- Drives the first wheel of a miniature servo from its motor shaft.
- Datum: the shaft's axis, with Z = 0 on the motor's nose.
- Shaft 0.6 mm across, with a knurl of 0.64 mm that ends at Z 0.95.
- Mating wheel: acetal, 43 teeth, module 0.15, 25° pressure angle, profile shift −0.5, 6.64 mm over the tips. Its axis is 3.75 mm away and its teeth lie from Z 1.4 to 2.2.
- Ratio 7:43.
- The hole round the shaft is 2.21 mm wide up to Z 1.1. Another wheel passes at Z 3.3.
- Stall torque 0.925 mN m; free speed 65,000 rpm.
- The shop cannot cut gear teeth finer than module 0.3.
- 50,000 a year, greased.

Seven teeth of module 0.15 are too fine for the shop's cutters, so the pinion is moulded. The tooth force is only 0.925 / 0.525 = 1.8 N, which PA6 carries. Nylon also runs well against the acetal wheel.

The root diameter is 0.765 mm. A 0.6 mm bore through the teeth would leave 0.08 mm of wall. The teeth are therefore solid and stand on a 1.8 mm hub, which alone is bored, 0.9 mm deep. The knurl is 0.04 mm tight in it.

The hub ends 0.2 mm below the wheel, since it would otherwise foul the wheel's teeth. The pinion's own teeth are 1.15 mm long and overlap the wheel's face at both ends.

A profile shift of 0.5 avoids undercut. The roots are cut deeper than standard, to leave the wheel's tips about 0.05 mm.

The model, in FreeCAD:

```python
"""Motor pinion. Z = 0 is the hub's underside, which sits 0.05 mm above the motor's nose."""

import FreeCAD as App
import Part
from FreeCAD import Vector
from math import acos, cos, pi, radians, sin, tan

PRESSURE_ANGLE = 25
MODULE, TEETH, SHIFT, TIP_D, BACKLASH, DEDENDUM = 0.15, 7, 0.5, 1.45, 0.01, 1.45
EDGE = 0.05
ROOT_D = MODULE * (TEETH + 2 * (SHIFT - DEDENDUM))

MOTOR_SHAFT_D = 0.6
MOTOR_HUB_D, MOTOR_HUB_H, MOTOR_HUB_DEPTH, MOTOR_PINION_FACE = 1.8, 1.15, 0.9, 1.15  # only the hub is bored; the teeth are solid


def polar(r, angle):
    return Vector(r * cos(angle), r * sin(angle), MOTOR_HUB_H)


def half_tooth(r):
    """Half the angle that an involute tooth takes up at radius r."""
    pressure = radians(PRESSURE_ANGLE)
    pitch_r = MODULE * TEETH / 2
    thickness = MODULE * (pi / 2 + 2 * SHIFT * tan(pressure)) - BACKLASH
    roll = acos(min(1, pitch_r * cos(pressure) / r))
    return thickness / (2 * pitch_r) + tan(pressure) - pressure - tan(roll) + roll


def flank_radii():
    """Where a flank is plotted: from the root, closely along the involute, to the tip."""
    low, high = ROOT_D / 2, TIP_D / 2
    start = max(low, MODULE * TEETH / 2 * cos(radians(PRESSURE_ANGLE)))
    return [low] * (start > low) + [start + (high - start) * (k / 5) ** 1.5 for k in range(6)]


def spline(points):
    curve = Part.BSplineCurve()
    curve.interpolate(points)
    return curve.toShape()


def gear_outline():
    """The section of a spur gear, with a tooth on +X."""
    radii, step = flank_radii(), 2 * pi / TEETH
    low, high = radii[0], radii[-1]
    edges = []
    for k in range(TEETH):
        rising = [polar(r, k * step - half_tooth(r)) for r in radii]
        falling = [polar(r, k * step + half_tooth(r)) for r in reversed(radii)]
        next_root = polar(low, (k + 1) * step - half_tooth(low))
        edges += [
            spline(rising),
            Part.Arc(rising[-1], polar(high, k * step), falling[0]).toShape(),
            spline(falling),
            Part.Arc(falling[-1], polar(low, (k + 0.5) * step), next_root).toShape(),
        ]
    return Part.Face(Part.Wire(edges))


hub = Part.makeCylinder(MOTOR_HUB_D / 2, MOTOR_HUB_H)
teeth = gear_outline().extrude(Vector(0, 0, MOTOR_PINION_FACE))
bore = Part.makeCylinder(MOTOR_SHAFT_D / 2, MOTOR_HUB_DEPTH)
lead_in = Part.makeCone(MOTOR_SHAFT_D / 2 + EDGE, MOTOR_SHAFT_D / 2, EDGE)

result = hub.fuse(teeth).cut(bore).cut(lead_in)
Part.show(result)
```
